Behind a robot's elbow is an open drum full of leads, with a motor standing in it. This piece closes the drum to IP54. Datum: the drum's rim plane and axis, z outward, mm.

- Rim: 222 outside, 196 inside, with eight M4 threads on a 209 circle, the first at 22.5°; flat gasket between.
- Motor: 60 square, centred at (0, 63), standing far out through the lid. The lid goes on over it. A 3 mm rubber collar, 76 square, is glued round it on the outside and needs a flat seat.
- Two cable glands, M32 x 1.5, 38 across flats, at (±56, -4).
- Leads inside rise up to 10 above the rim.
- Loads: only the pull of the leads. It swings with the arm, so it should be light.
- 300 a year.

A shallow dish does this, and at 300 a year I sand cast it in A356, rim down over a core. The core leaves 15 mm of room inside, which clears the leads by 5 mm, and the roof is 7 mm thick.

The roof's thickness comes from the glands: after a 1.5 mm spot face, 5.5 mm of thread remains for each, between three and four turns. The rim is a 9 mm flange, a little wider than the drum's own, with spot-faced holes for the M4 screws. It is faced flat for the gasket.

The motor passes a 62 mm square opening, 1 mm clear all round. Round it stands a pad that is milled flat 1 mm above the roof, so the collar's seat is cut without touching the rest of the cast top.

CAD program (build123d, mm):

```python
"""Elbow lid. Its origin lies on its own rim face, which the squeezed gasket holds 0.85 above the drum's."""

from math import acos, cos, radians, sin, tan
from typing import NamedTuple
from build123d import *

PX, NX, PY, NY, PZ, NZ = (Vector(v) for v in ((1, 0, 0), (-1, 0, 0), (0, 1, 0), (0, -1, 0), (0, 0, 1), (0, 0, -1)))
PITCH = {3: 0.5, 4: 0.7, 5: 0.8, 6: 1, 8: 1.25, 10: 1.5, 12: 1.75, 16: 2}  # ISO 261, coarse
CLEAR = {3: 3.4, 4: 4.5, 5: 5.5, 6: 6.6, 8: 9, 10: 11, 16: 18}  # ISO 273, medium; M16 has 0.5 more
STOCK = 3  # machining allowance on castings
DRAFT = 1.5
LEAD_IN, RAMP = 0.5, 2


class Holes(NamedTuple):
    """Like holes: their mouths, the way that the mouths look, diameter and full depth."""

    at: list
    out: Vector
    d: float
    depth: float
    kind: str = "drill"  # or tap, ream
    through: bool = False
    bore: tuple = (0, 0)  # counterbore or spot face: diameter, depth
    sink: float = 0  # countersink, 90 degrees
    fine: float = 0  # pitch, if not coarse
    point: float = 140  # of the drill

    @property
    def pitch(self):
        return (self.fine or PITCH[self.d]) if self.kind == "tap" else 0

    @property
    def drilled(self):
        """How deep the drill's full diameter goes."""
        return self.depth + ((3.6 if self.through else 2.5) * self.pitch or (1 if self.through or self.kind == "ream" else 0))


class Seat(NamedTuple):
    """A round machined face or recess: middle of its mouth, diameter, depth, and the hole that was there before."""

    at: tuple
    out: Vector
    d: float
    depth: float = 0
    cored: float = 0
    fit: bool = False  # H7, with a lead-in
    over: float = 0  # metal above the mouth


class Ramp(NamedTuple):
    """A lead-in of 30 degrees at the mouth of a bore that an O-ring enters."""

    at: tuple
    out: Vector
    d: float


class Groove(NamedTuple):
    """A round groove in a face: middle of its mouth, mean diameter, width and depth."""

    at: tuple
    out: Vector
    d: float
    width: float
    depth: float


class Pocket(NamedTuple):
    """A flat machined floor: its level along out, its outline on the other two axes, and the metal above it."""

    level: float
    out: Vector
    outline: list
    over: float = STOCK
    rim: float = 0  # metal lies only so far inside the outline; 0: all over


def polar(r, angle, u=0, v=0):
    return u + r * cos(radians(angle)), v + r * sin(radians(angle))


def spots(out, level, points):
    """Points (u, v) on the other two axes, at a level along the axis of out."""
    return [(level, u, v) if out.X else (u, level, v) if out.Y else (u, v, level) for u, v in points]


def circle(pcd, count, start=0, u=0, v=0):
    return [polar(pcd / 2, start + 360 * k / count, u, v) for k in range(count)]


def grid(us, vs):
    return [(u, v) for u in us for v in vs]


def oblong(u0, u1, v0, v1, r=0):
    """Outlines are corners (u, v), or (u, v, radius) where they are rounded."""
    return [(u0, v0, r), (u1, v0, r), (u1, v1, r), (u0, v1, r)]


def inset(outline, by):
    """The outline moved inward."""
    sense = 1 if sum(a[0] * b[1] - b[0] * a[1] for a, b in zip(outline, outline[1:] + outline[:1])) > 0 else -1
    moved = []
    for before, here, after in zip(outline[-1:] + outline[:-1], outline, outline[1:] + outline[:1]):
        p, r = Vector(here[:2]), here[2] if len(here) > 2 else 0
        a, b = (p - Vector(before[:2])).normalized(), (Vector(after[:2]) - p).normalized()
        q = p + PZ.cross(a + b) * (sense * by / (1 + a.dot(b)))
        moved.append((q.X, q.Y, r and max(r - (by if sense * a.cross(b).Z > 0 else -by), 0)))
    return moved


def tapped(out, level, points, m, depth, **more):
    return Holes(spots(out, level, points), out, m, depth, "tap", **more)


def clearing(out, level, points, m, depth, **more):
    return Holes(spots(out, level, points), out, CLEAR[m], depth, through=True, **more)


ELBOW_MODULE = 1.5
J4_PINION_Z = 22
J4_GEAR_Z = 62
J4_MOTOR_Y = ELBOW_MODULE * (J4_PINION_Z + J4_GEAR_Z) / 2
DRUM_R = 111
LID_RING = circle(209, 8, 22.5)
LID_H, LID_WALL = 22, 7
LID = [(0, -STOCK), (DRUM_R, -STOCK), (DRUM_R - 0.5, 9, 2), (99, 9, 3), (94, LID_H, 10), (0, LID_H)]
LID_ROOM = [(0, -STOCK), (96, -STOCK), (89, LID_H - LID_WALL, 6), (0, LID_H - LID_WALL)]
LID_GLANDS, LID_GLAND = grid((56, -56), (-4,)), (32, 23, 38, 30)  # thread, bore, across flats, height
LID_PAD, LID_PAD_Z = oblong(-38, 38, J4_MOTOR_Y - 38, J4_MOTOR_Y + 38, 17), LID_H + 1
LID_HOLES = clearing(PZ, 9, LID_RING, 4, 9, bore=(9, 1))
LID_GLAND_TAPS = tapped(PZ, LID_H, LID_GLANDS, LID_GLAND[0], LID_WALL, through=True, fine=1.5, bore=(46, 1.5))
ELBOW_LID_CUTS = [
    Seat((0, 0, 0), NZ, 226, cored=190, over=STOCK), Pocket(LID_PAD_Z, PZ, inset(LID_PAD, -4)),
    Pocket(-0.5, PZ, oblong(-31, 31, J4_MOTOR_Y - 31, J4_MOTOR_Y + 31, 7), LID_PAD_Z + 0.5), LID_HOLES, LID_GLAND_TAPS,
]


def corners(outline):
    """For each corner: where its rounding starts, its middle, where it ends, and its radius (+ if it turns left)."""
    found = []
    for before, here, after in zip(outline[-1:] + outline[:-1], outline, outline[1:] + outline[:1]):
        p, r = Vector(here[:2]), here[2] if len(here) > 2 else 0
        a, b = (Vector(before[:2]) - p).normalized(), (Vector(after[:2]) - p).normalized()
        half = acos(max(-1, min(1, a.dot(b)))) / 2
        found.append((p + a * (r / tan(half)), p + (a + b).normalized() * (r / sin(half) - r), p + b * (r / tan(half)), r if b.cross(a).Z > 0 else -r) if r else (p, p, p, 0))
    return found


def face(outline, out=PZ, level=0):
    """The outline as a face square to out, at a level on that axis."""
    marks = [spots(out, level, [(p.X, p.Y) for p in corner[:3]]) for corner in corners(outline)]
    edges = []
    for (start, middle, end), following in zip(marks, marks[1:] + marks[:1]):
        if start != end:
            edges.append(Edge.make_three_point_arc(start, middle, end))
        if (Vector(end) - Vector(following[0])).length > 1e-6:
            edges.append(Edge.make_line(end, following[0]))
    return Face(Wire(edges))


def prism(outline, out, start, end, draft=0):
    """The outline extruded from one level to another, narrowing by its draft."""
    way = Vector(*(abs(c) for c in out)) * (1 if end > start else -1)
    sketch = face(outline, out, start)
    if sketch.normal_at().dot(way) < 0:
        sketch = face(outline[::-1], out, start)
    with BuildPart() as solid:
        extrude(sketch, abs(end - start), taper=draft)
    return solid.part


def turned(profile, at=(0, 0, 0), along=PZ):
    """A profile of (radius, station) revolved about an axis."""
    with BuildPart() as solid:
        revolve(face(profile, PY), Axis.Z)
    return Plane(at, z_dir=along) * solid.part


def tube(bore, d, start, end):
    return [(bore / 2, start), (d / 2, start), (d / 2, end), (bore / 2, end)]


def hole_profile(holes):
    """Counterbore or countersink, hole, tap drill and drill point."""
    wide, low = holes.bore
    mouth = [(wide / 2, 4), (wide / 2, -low)] if wide else [(max(holes.sink, holes.d) / 2, 0)]
    if not holes.d:
        return [(0, 4), *mouth, (0, -low)]
    if wide or holes.sink:
        mouth.append((holes.d / 2, -low or (holes.d - holes.sink) / 2))
    core = (holes.d - holes.pitch) / 2
    thread = [(holes.d / 2, -holes.depth), (core, -holes.depth)] if holes.pitch else []
    return [(0, mouth[0][1]), *mouth, *thread, (core, -holes.drilled), (0, -holes.drilled - core / tan(radians(holes.point / 2)))]


def machine(cuts):
    """Takes faces, seats and holes out of the part that is being built."""
    drills = []
    for cut in cuts:
        if isinstance(cut, Pocket):
            add(prism(cut.outline, cut.out, cut.level, cut.level + sum(cut.out) * (cut.over + 1)), mode=Mode.SUBTRACT)
        elif isinstance(cut, Seat):
            r, top = cut.d / 2, cut.over + 1
            mouth = [(r, -LEAD_IN), (r + LEAD_IN, 0), (r + LEAD_IN, top)] if cut.fit else [(r, top)]
            add(turned([(0, -cut.depth), (r, -cut.depth), *mouth, (0, top)], cut.at, cut.out), mode=Mode.SUBTRACT)
        elif isinstance(cut, Ramp):
            add(turned([(0, -RAMP), (cut.d / 2, -RAMP), (cut.d / 2 + RAMP * tan(radians(30)), 0), (0, 0)], cut.at, cut.out), mode=Mode.SUBTRACT)
        elif isinstance(cut, Groove):
            add(turned(tube(cut.d - cut.width, cut.d + cut.width, -cut.depth, 0), cut.at, cut.out), mode=Mode.SUBTRACT)
        else:
            drill = turned(hole_profile(cut))
            drills += [Plane(at, z_dir=cut.out) * drill for at in cut.at]
    if drills:
        add(drills, mode=Mode.SUBTRACT)


def elbow_lid_outside():
    with BuildPart() as casting:
        add(turned(LID))
        add(prism(inset(LID_PAD, -0.5), PZ, 5, LID_PAD_Z + STOCK, DRAFT))
    return casting.part


with BuildPart() as lid:
    add(elbow_lid_outside())
    add(turned(LID_ROOM), mode=Mode.SUBTRACT)
    machine(ELBOW_LID_CUTS)

result = lid.part
```
